Design the front third of the outer skin round a drone's hub; it meets two other thirds at 60 degrees to each side of the nose. Heights are from the arms' axis, radii from the hub's.

- **Arms:** 28 mm tubes at 30 degrees each side. An M4 thumb screw enters each from above at radius 261, its head seating at +30.5. Arm fairings start at radius 291.5, 51 x 49 mm inside, and must slide as they warm.
- **Hub plate:** underside at -18, with screw holes at radius 143, at 9 and 51 degrees each side.
- **Lid and belly:** the lid's lip is 162.5 in radius, under a flange at +31.5; the belly's edge is 181, at -41.5.
- **Lamp:** a 96 x 34 mm board at radius 170, with screws 40 mm each side at -9, behind a blue pane 160 x 29 mm, whose lower edge is at -1.

It carries air and handling loads outdoors. The printer takes 380 mm. Sixty a year.

At 60 a year a mould for this shape would not pay, so it is printed in PA12 and painted. It measures about 345 mm over its two arm stubs, inside the printer's 380.

The skin is 1.5 mm thick and sweeps in to a radius of about 194 mm between the arms, which still clears the lamp board. Each arm stub ends in a narrower spigot that reaches radius 302. It laps the fairing by 10.5 mm and lets it slide.

Under each thumb screw a 10 mm boss runs down from the head's seat and ends in a saddle on the tube. The screw therefore presses on the tube and does not bend the skin.

Four tabs reach in under the hub plate, each with an 8 mm boss and a 2.3 mm pilot hole for a tapping screw. Two more bosses carry the lamp board behind the window. Half of a 0.3 mm seam is cut from each end, so that the thirds close without forcing.

The model, in build123d:

```python
"""Front waist. z is the hub's axis, with z = 0 at 548 below the arms' axis; the nose points to +x."""

import functools
import math
from build123d import *

ARM_Z = 548
CLEAR = {2: 2.4, 2.5: 2.9, 3: 3.4, 4: 4.5, 6: 6.6}
PILOT = {2.2: 1.75, 2.9: 2.3}
LEAD_IN = 0.5
PRINT_PLAY = 0.3
PLATE_T = 2
STUB_D = 28
CLAMP_H = 32
CLAMP_BORE = STUB_D + 0.05
LOWER_Z = ARM_Z - CLAMP_H / 2 - PLATE_T
UPPER_Z = ARM_Z + CLAMP_H / 2
TAB_R, TAB_ANGLE = 143, 9  # waist screws, each side of a bay's middle
LAMP_R = 170
LAMP_Z = 551
LAMP_HOLES = [(-40, -12), (40, -12)]
STUB_R = 290
STUB_HALF = (27, 26)  # half width and half height of an arm's root
WAIST_WALL = 1.5
FAN_C = STUB_R / math.cos(math.radians(30))
FAN_R = FAN_C / 2 - STUB_HALF[0]
WAIST_ROWS = [(0, 579, 507, 22, 11), (10, 579, 507, 23, 12), (20, 579, 507, 24, 16), (30, 579, 508.5, 25, 21),
              (40, 578.5, 514, 26, 25), (50, 577, 519, 26, 26), (60, 574, 522, 26, 26)]
WAIST_OPEN = (163, 178)  # radii of the top and bottom openings
SEAM = 0.3  # three sectors, to fit the printer
SPIGOT_L = 12
LOCK_R = 261
LOCK_Z = 578.5
LOCK_D = 16
LOCK_BOSS = 10
WINDOW = (80, 547, 576, 8)  # lamp: half width, bottom, top, corner cut
BELLY_TOP = 506.5
NECK_R, NECK_HALF = 487, (20, 23)  # the arm fairing's outer end: radius, then half width and half height
CREASE = (0.12, 0.26)  # how sharply the sides lean back from the crease, at the arm's root and at the fairing's outer end
SKIN = 1.5
CUT = Mode.SUBTRACT
UP = (Align.CENTER, Align.CENTER, Align.MIN)


def polar(radius, angle, across=0):
    """The point at that radius and angle, moved sideways by across."""
    c, s = math.cos(math.radians(angle)), math.sin(math.radians(angle))
    return radius * c - across * s, radius * s + across * c


def rods(d, z0, z1, at=((0, 0),), plane=Plane.XY, mode=Mode.ADD):
    """Round bosses, from z0 to z1 above a plane."""
    with Locations(*[plane.location * Pos(x, y, z0) for x, y in at]):
        Cylinder(d / 2, z1 - z0, align=UP, mode=mode)


def holes(d, z0, z1, at=((0, 0),), plane=Plane.XY):
    rods(d, z0, z1, at, plane, CUT)


def lead_in(d, z, way, at=((0, 0),), plane=Plane.XY, size=LEAD_IN):
    """A 45 degree chamfer on the mouth of a hole that opens at z toward way (1 or -1)."""
    with Locations(*[plane.location * Pos(x, y, z - way * size) * Rot(90 - 90 * way, 0, 0) for x, y in at]):
        Cone(d / 2, d / 2 + size, size, align=UP, mode=CUT)


def sleeve(outside, bore, length, z=0):
    with BuildPart() as part:
        rods(outside, z, z + length)
        if bore:
            holes(bore, z, z + length)
    return part.part


def shoulder(point, width, height, lean):
    """Control points of a quarter section, from the side crease to the flat of the top or bottom."""
    return [point(0, 0), point(lean * width, height / 2), point(width / 2, height), point(width, height)]


@functools.cache
def flank(inset):
    """The waist between two stubs, or the room that lies inset inside it. The bay's middle is +x."""
    wires = []
    for angle, top, bottom, upper, lower in [(-r[0], *r[1:]) for r in WAIST_ROWS[:0:-1]] + WAIST_ROWS:
        def point(u, z):
            x, y = polar(FAN_R + inset + u, 180 - angle)
            return Vector(FAN_C + x, y, ARM_Z + z)
        back = 75 + 2 * inset
        above = shoulder(point, upper - inset, top - ARM_Z - inset, CREASE[0])
        below = shoulder(point, lower - inset, bottom - ARM_Z + inset, CREASE[0])
        corners = [above[-1], point(back, top - ARM_Z - inset), point(back, bottom - ARM_Z + inset), below[-1]]
        wires.append(Wire([Edge.make_bezier(*above), *(Edge.make_line(a, b) for a, b in zip(corners, corners[1:])), Edge.make_bezier(*below[::-1])]))
    return Solid.make_loft(wires)


def arm_section(radius, inset, origin=0, blend=0):
    """The lens section of an arm at that radius, in a frame whose origin lies on the arm's axis at radius origin. blend rounds its two creases."""
    share = (radius - STUB_R) / (NECK_R - STUB_R)
    width, height = (a + (b - a) * share - inset for a, b in zip(STUB_HALF, NECK_HALF))
    lean = CREASE[0] + (CREASE[1] - CREASE[0]) * share
    quarters = []
    for side, up in ((1, 1), (-1, 1), (-1, -1), (1, -1)):
        points = shoulder(lambda u, z: Vector(radius - origin, side * (width - u), z), width, up * height, lean)
        quarters.append(Edge.make_bezier(*points[::side * up]))
    lens = Face(Wire(quarters))
    return lens.fillet_2d(blend, [v for v in lens.vertices() if abs(v.Z) < 0.01]).outer_wire() if blend else Wire(quarters)


def arm_body(start, end, inset, origin=0, blend=0):
    return Solid.make_loft([arm_section(r, inset, origin, blend) for r in (start, end)], ruled=True)


def wedge(a0, a1, gap=0):
    """All that lies between two angles about the hub, less a gap along the first."""
    sign = math.copysign(1, a1 - a0)
    corners = [polar(60, a0, sign * gap), polar(400, a0, sign * gap), polar(400, a1), polar(60, a1)]
    return Solid.extrude(Face(Wire.make_polygon([(x, y, 480) for x, y in corners])), (0, 0, 120))


def lamp_window(grow):
    half, bottom, top, cut = WINDOW
    right = [(half + grow - cut, bottom - grow), (half + grow, bottom - grow + 2 * cut), (half + grow, top + min(grow, 1))]
    outline = right + [(-y, z) for y, z in right[::-1]]
    return Solid.extrude(Face(Wire.make_polygon([(LAMP_R + 2, y, z) for y, z in outline])), (70, 0, 0))


@functools.cache
def bay_shell():
    """The skin between two stubs' centre planes, with the tabs that reach under the lower plate."""
    tabs = [polar(TAB_R, a) for a in (-TAB_ANGLE, TAB_ANGLE)]
    with BuildPart() as room:
        add(flank(WAIST_WALL))
        with BuildSketch(Plane.XY.offset(480)):
            RegularPolygon(STUB_R - 3, 6, major_radius=False)
        extrude(amount=120, mode=Mode.INTERSECT)
        with Locations(*[Rot(0, 0, a) * Pos(TAB_R + 35, 0, LOWER_Z - 9) for a in (-TAB_ANGLE, TAB_ANGLE)]):
            Box(70, 3, 8.5, align=UP, mode=CUT)
    with BuildPart() as bay:
        add(flank(0))
        add(room.part, mode=CUT)
        locks = [Rot(0, 0, a) * Pos(LOCK_R, 0, 0) for a in (-30, 30)]
        add([place * sleeve(LOCK_D, 0, 6, LOCK_Z - 6) for place in locks])
        add([place * sleeve(LOCK_BOSS, 0, LOCK_Z - ARM_Z, ARM_Z) for place in locks])
        add([place * sleeve(CLEAR[4], 0, LOCK_Z - ARM_Z, ARM_Z) for place in locks], mode=CUT)
        add([place * Pos(0, 0, ARM_Z) * Rot(0, 90, 0) * sleeve(CLAMP_BORE, 0, 2 * LOCK_BOSS, -LOCK_BOSS) for place in locks], mode=CUT)  # a saddle on the stub tube
        add(wedge(-30, 30), mode=Mode.INTERSECT)
        holes(2 * WAIST_OPEN[0], UPPER_Z, UPPER_Z + 30)
        holes(2 * WAIST_OPEN[1], BELLY_TOP - 10, LOWER_Z - 12)
        rods(8, LOWER_Z - 10, LOWER_Z, tabs)
        holes(PILOT[2.9], LOWER_Z - 10, LOWER_Z, tabs)
    return bay.part


def waist_sector(middle, plain):
    """A third of the waist: a whole bay, a stub on each side of it at -30 and 30 degrees, and half a plain bay beyond each stub."""
    planes = {a: Plane((0, 0, 0), z_dir=(*polar(1, a + 90), 0)) for a in (-30, 30)}
    wings = [(plain & wedge(0, 2 * a, SEAM / 2)).mirror(plane) for a, plane in planes.items()]
    inner = lambda face: face.geom_type == GeomType.PLANE and any(abs(face.center().dot(p.z_dir)) < 0.01 for p in planes.values())
    with BuildPart() as spigot:
        add(arm_body(STUB_R - 1, STUB_R + SPIGOT_L, SKIN + PRINT_PLAY))
        holes(STUB_D + 2, STUB_R, STUB_R + SPIGOT_L, plane=Plane.YZ)
        lead_in(STUB_D + 2, STUB_R + SPIGOT_L, 1, plane=Plane.YZ)
    stubs = [Rot(0, 0, a) * Pos(0, 0, ARM_Z) for a in planes]
    with BuildPart() as sector:
        add(Solid(Shell([face for part in (middle, *wings) for face in part.faces() if not inner(face)])))
        add([stub * spigot.part for stub in stubs])
        add([stub * arm_body(STUB_R - 4, STUB_R + SPIGOT_L - 2, SKIN + PRINT_PLAY + WAIST_WALL) for stub in stubs], mode=CUT)
    return sector.part


mounts = [(y, LAMP_Z + z) for y, z in LAMP_HOLES]
with BuildPart() as bosses:
    rods(7, LAMP_R, LAMP_R + 50, mounts, Plane.YZ)
    add(flank(WAIST_WALL / 2), mode=Mode.INTERSECT)
with BuildPart() as bay:
    add(bay_shell())
    add(bosses.part)
    add(lamp_window(0), mode=CUT)
    holes(PILOT[2.9], LAMP_R, LAMP_R + 11, mounts, Plane.YZ)

result = waist_sector(bay.part, bay_shell())
```
